Inside a pool robot, this hood closes the suction chamber above the filter and ties the upper half together. It is shaded, wet and chlorinated. Datum: machine centre in plan, 2.5 mm above the pool floor, z up.

- Filter frame below: 312 x 225, corner radius 16, top at z 64, sides free down to z 60.
- Sealed drive unit, 1.3 kg, fitted from below: flange 128 square up to z 179; stops against the roof's underside at z 182.3; round spigot of 54 with a 4 wide key toward -y, up to z 184.5; propeller cages of 60 at z 115, out to x ±133.4. Its straps fix at (±30, ±78), z 80.
- Outlet tubes of 57 enter both ends at z 115, x ±137.
- Roof shell rests at (±124, ±26), z 158, and has a 4.6 locating hole at (0, -38), z 190.5.
- Side covers rest at (±50, ±96), z 105.
- End panels rest at (±126, ±39), z 158.3, and (±126, ±76), z 105.3.
- Trapped air escapes at (±53.5, ±34.2).
- Suction: 0.02 bar.
- 60,000 a year.

The neighbours' heights suggest a stepped box: a broad tier at z 105, a tunnel 108 mm wide up to z 158 for the propeller cages and outlet tubes, and a tower 140 mm square at its foot for the drive unit. The steps also stiffen the 2.2 mm walls against suction. No sun reaches it, so moulded ABS will do.

The lower edge wraps 4 mm down over the filter frame and centres on it, which makes the joint without a separate gasket. The walls lean 0.6° or more for the mould.

Four bosses hang from the tier to z 80 for the straps, each with a rib to the roof above. They share only 13 N of weight, but they are about 23 mm long and would otherwise be easily bent. Pads and bosses under the end panels' lugs take their screws. A 4.5 mm slot lets the unit's key in one way only, and a 4 mm peg does the same for the shell. Four 4 mm holes bleed the air.

The model, in CadQuery:

```python
"""Inner hood."""

import math
import cadquery as cq

WALL = 2.5
DRAFT = 1  # degrees
LEAST_DRAFT = 0.6  # on the hood's sides and ends, and on bosses and their bores
MEDIUM, LARGE = 3.5, 4.2  # thread-forming screws
PILOT = {MEDIUM: 2.8, LARGE: 3.4}
CLEAR = {MEDIUM: 3.9, LARGE: 4.6}
BOSS = {MEDIUM: 7, LARGE: 8.4}
PUMP_Z = 115
SEAT_Z = 190.5
AIR_HOLE = (53.5, 34.2)
SHELL_SCREWS = [(x, y) for x in (-124, 124) for y in (-26, 26)]
HOOD_PEG, KEY_W = (0, -38), 4  # a peg keys the hood in the shell, and a rib the sealed unit in the hood
DIAL_SPIGOT = 26.2
HOOD_SCREWS = [(x, y) for x in (-50, 50) for y in (-96, 96)]
TUBE_R = 28.6
PANEL_SCREW_X, PANEL_SCREW_YS, PANEL_PAD = 126, (39, 76), 0.3  # down into pads on the hood's tunnel and tier
HOOD_WALL, HOOD_X, HOOD_Y, HOOD_Z, HOOD_SKIRT_Z = 2.2, 137, 108, 64, 60
HOOD_TIER_Z, TUNNEL_Y, TUNNEL_Z, TOWER_HALF, TOWER_Z = 105, 54, 158, 70, 184.5
STRAP_X = 30
STRAP_Y = 78
AIR_BLEED = 4  # under each of the roof's air holes, so that the hood floods
TRAY_X = 156
TRAY_Y = 112.5
TRAY_R = 16
TUB_Z = (80, 175.5)


def level(x=0, y=0, z=0):
    return cq.Workplane("XY", origin=(x, y, z))


def slope(degrees):
    return math.tan(math.radians(degrees))


def moved_in(points, by):
    """The parallel of an open line, on its right-hand side."""
    ways = [(cq.Vector(*b) - cq.Vector(*a)).normalized() for a, b in zip(points, points[1:])]
    out = []
    for point, a, b in zip(points, ways[:1] + ways, ways + ways[-1:]):
        mitre = (a + b) * (1 / (1 + a.dot(b)))
        out.append((point[0] + by * mitre.y, point[1] - by * mitre.x))
    return out


def flipped(points):
    """The other half of a symmetric line, running on from it."""
    return [(-u, v) for u, v in reversed(points)]


def rounded(w, l, r=0, at=(0, 0, 0)):
    """A rectangle with round corners."""
    sketch = cq.Sketch().rect(w, l)
    if r > 0:
        sketch = sketch.vertices().fillet(r)
    return sketch.moved(cq.Location(cq.Vector(*at)))


def blend(*sections):
    return cq.Workplane("XY").placeSketch(*sections).loft(ruled=True)


def post(d, h, draft):
    """A drafted round post that stands on its origin, or hangs under it if h is negative; a negative draft widens it away from there."""
    way = cq.Vector(0, 0, math.copysign(1, h))
    return cq.Solid.makeCone(d / 2, d / 2 - abs(h) * slope(draft), abs(h), cq.Vector(0, 0, 0), way)


def boss(screw, length):
    """A screw boss from its tip to its root."""
    return post(BOSS[screw], length, -LEAST_DRAFT)


def pilot(screw, depth):
    """The cored hole of a thread-forming screw, with its lead-in."""
    r = PILOT[screw] / 2 + 0.05
    points = [(0, 0), (r + 0.35, 0), (r, math.copysign(0.4, depth)), (r - abs(depth) * slope(LEAST_DRAFT), depth), (0, depth)]
    return cq.Workplane("XZ").polyline(points).close().revolve(360, (0, 0), (0, 1)).val()


def hood_side(z):
    return HOOD_Y - (z - HOOD_Z) * slope(LEAST_DRAFT)


def hood_end(z):
    return HOOD_X - (z - HOOD_Z) * slope(LEAST_DRAFT)


def hood_body(inset):
    low = HOOD_Z - 1
    half = moved_in([(0, TUNNEL_Z), (TUNNEL_Y - 1.5, TUNNEL_Z), (TUNNEL_Y, HOOD_TIER_Z), (hood_side(HOOD_TIER_Z), HOOD_TIER_Z), (hood_side(low), low)], inset)[1:]
    half[-1] = (half[-1][0], low)
    body = cq.Workplane("YZ").polyline(half + flipped(half)).close().extrude(HOOD_X + 5, both=True)
    for y, z, r in ((*half[0], 9 - inset), (*half[1], 3 + inset), (*half[2], 4 - inset)):
        body = body.edges("|X").filter(lambda e: math.hypot(abs(e.Center().y) - y, e.Center().z - z) < 0.01).fillet(r)
    ends = level(z=low).rect(2 * (hood_end(low) - inset), 240).extrude(120, taper=LEAST_DRAFT)
    tower = (
        level(z=90)
        .placeSketch(rounded(2 * (TOWER_HALF - inset), 2 * (TOWER_HALF - inset), 12 - inset))
        .extrude(TOWER_Z - 90 - inset, taper=DRAFT)
    )
    return body.intersect(ends).union(tower)


def hood_rebate():
    """The hood sits on the filter's rim, and its skirt locates it there."""
    return blend(tray_outline(-0.8, HOOD_SKIRT_Z), tray_outline(-0.25, HOOD_SKIRT_Z + 1), tray_outline(-0.1, HOOD_Z))


def tray_outline(inset, z):
    return rounded(2 * (TRAY_X - inset), 2 * (TRAY_Y - inset), TRAY_R - inset, (0, 0, z))


hood = (
    hood_body(0)
    .union(blend(tray_outline(-2.4, HOOD_SKIRT_Z), tray_outline(-2.2, HOOD_Z + WALL)))
    .cut(hood_body(HOOD_WALL))
    .cut(hood_rebate())
)

# strap bosses, each with a rib
straps = level(z=TUB_Z[0]).rarray(2 * STRAP_X, 2 * STRAP_Y, 2, 2)
hood = hood.union(straps.eachpoint(boss(LARGE, HOOD_TIER_Z - TUB_Z[0] - 1)))
for x in (-STRAP_X, STRAP_X):
    for y in (-STRAP_Y, STRAP_Y):
        hood = hood.union(
            blend(
                rounded(1.2, 7, at=(x, y + math.copysign(4, y), TUB_Z[0] + 3)),
                rounded(1.8, 18, at=(x, y + math.copysign(10, y), HOOD_TIER_Z - 1)),
            )
        )
hood = hood.cut(straps.eachpoint(pilot(LARGE, HOOD_TIER_Z - TUB_Z[0] - 2)))

# openings in the roof, the tunnel and its ends
tube = cq.Workplane("YZ", origin=(HOOD_X - 5, 0, PUMP_Z)).circle(TUBE_R + 0.15).extrude(8)
hood = (
    hood.cut(level(z=TOWER_Z).circle(DIAL_SPIGOT + 1).extrude(-5))
    .cut(level(z=TOWER_Z).rarray(2 * AIR_HOLE[0], 2 * AIR_HOLE[1], 2, 2).circle(AIR_BLEED / 2).extrude(-5))
    .cut(level(z=TUNNEL_Z).pushPoints(SHELL_SCREWS).circle(CLEAR[LARGE] / 2).extrude(-5))
    .cut(tube)
    .cut(tube.rotate((0, 0, 0), (0, 0, 1), 180))
)

# panel screws
for y, z in zip(PANEL_SCREW_YS, (TUNNEL_Z + PANEL_PAD, HOOD_TIER_Z + PANEL_PAD)):
    spots = [(i * PANEL_SCREW_X, j * y) for i in (-1, 1) for j in (-1, 1)]
    hood = (
        hood.union(level(z=z - 10.5).pushPoints(spots).eachpoint(boss(MEDIUM, 9.5)))
        .union(level(z=z).pushPoints(spots).eachpoint(boss(MEDIUM, -1)))
        .cut(level(z=z).pushPoints(spots).eachpoint(pilot(MEDIUM, -8.5)))
    )

# hood screws, keyway and peg
hood = (
    hood.cut(level(z=HOOD_TIER_Z).pushPoints(HOOD_SCREWS).circle(CLEAR[MEDIUM] / 2).extrude(-5))
    .cut(level(0, -DIAL_SPIGOT, TOWER_Z).rect(KEY_W + 0.5, 8.5).extrude(-5))
    .union(level(z=TOWER_Z).pushPoints([HOOD_PEG]).eachpoint(post(KEY_W, SEAT_Z - TOWER_Z, 2)))
)

result = hood
```
